Two of these carry the swinging handle of an optical module, one on each side, so 100,000 are needed a year. Distances run outward from the shell's side face, in mm.

- The shell is cast zinc, with a blind hole Ø1.2, 2.2 deep. The part must stay in it for good.
- A sliding strip occupies 0.1 to 0.6. Its slot, 1.6 high, rides on the part.
- The handle's leg occupies 0.65 to 1.45, with a Ø1.6 hole. It must turn freely but not drift outward by more than about 0.1.
- Pulling the module out loads each part with 15 N across its axis, at the leg's middle.
- Nothing may stand further out than 2.6.
- Indoor air, 0 to 70 °C.

Cold heading suits a stepped pin this small at 100,000 a year, and stainless 304 wire needs no plating where the parts rub.

The tail is knurled to 1.28 mm for a press fit in the 1.2 mm hole. It is 1.9 mm long, so it never bottoms, and its tapered end finds the hole. A shoulder then stops against the shell. The end play therefore comes from the pin's own length, not from how hard it was pressed.

The 1.5 mm journal is 1.55 mm long, which leaves 0.1 mm outside the leg. A 2.2 mm head, 0.4 mm thick, keeps the leg on and ends at 1.95 mm.

The leg pulls 1.05 mm from the shell, so the 1.2 mm tail sees 15 × 1.05 / 0.17 = 93 MPa, which is modest for this steel.

CAD program (FreeCAD, mm):

```python
"""Pivot pin."""

import FreeCAD as App
import Part
from FreeCAD import Vector

WIDTH = 18.35
SIDE = WIDTH / 2
SLIDER_T, SLIDER_PLAY = 0.5, 0.1
CHANNEL_Y = SIDE - SLIDER_T - SLIDER_PLAY
BAIL_T = 0.8
BAIL_Y = SIDE + 0.05
PIN_D = 1.5
PIN_PLAY = 0.1
PIN_HEAD = 2.2
PIN_HEAD_H = 0.4
TAIL_D = 1.2
TAIL_L = 1.9
JOURNAL_L, KNURL = BAIL_Y + BAIL_T + PIN_PLAY - CHANNEL_Y, 0.04
PIN = [(0, -TAIL_L), (TAIL_D / 2 - 0.15, -TAIL_L), (TAIL_D / 2 + KNURL, 0.3 - TAIL_L), (TAIL_D / 2 + KNURL, 0), (PIN_D / 2, 0), (PIN_D / 2, JOURNAL_L),
       (PIN_HEAD / 2, JOURNAL_L), (PIN_HEAD / 2, JOURNAL_L + PIN_HEAD_H - 0.2), (PIN_HEAD / 2 - 0.2, JOURNAL_L + PIN_HEAD_H), (0, JOURNAL_L + PIN_HEAD_H)]


profile = Part.Face(Part.makePolygon([Vector(x, 0, z) for x, z in PIN + PIN[:1]]))
pin = profile.revolve(Vector(0, 0, 0), Vector(0, 0, 1), 360)

result = pin
Part.show(result)
```
